A toy quadcopter holds its height by an air pressure sensor, and gusts from its own propellers would upset the reading, so the sensor needs a cover that calms the air but still passes slow changes of pressure. The cover sits on an adhesive frame, 5.4 x 4.8 mm outside with 0.5 mm corners and a window of 3.2 x 2.6 mm, whose top is 1 mm above the circuit board; 5 mm above the board is free. It bears no load but its own weight, and 100,000 are wanted a year.

A solid cap would seal the sensor off, and an open hole would let gusts straight in. Open-cell polyurethane foam lies between the two: air creeps through its pores, so slow pressure changes arrive and quick ones are damped. How well it damps has to be tested in flight.

The block takes the outline of the adhesive frame, 5.4 x 4.8 mm, so the whole 1.1 mm border holds it. It is 2 mm thick and ends 3 mm above the board, which leaves 2 mm free over it; nothing squeezes the pores shut. It is a plain block without holes, die-cut from sheet.

The model, in CadQuery:

```python
"""Barometer foam. z = 0 is its underside, on the adhesive frame, 1 mm above the circuit board."""

import cadquery as cq

FOAM_SIZE = (5.4, 4.8, 2)
FOAM_CORNER = 0.5

foam = (
    cq.Workplane("XY")
    .box(*FOAM_SIZE, centered=(True, True, False))
    .edges("|Z")
    .fillet(FOAM_CORNER)
)

result = foam
```
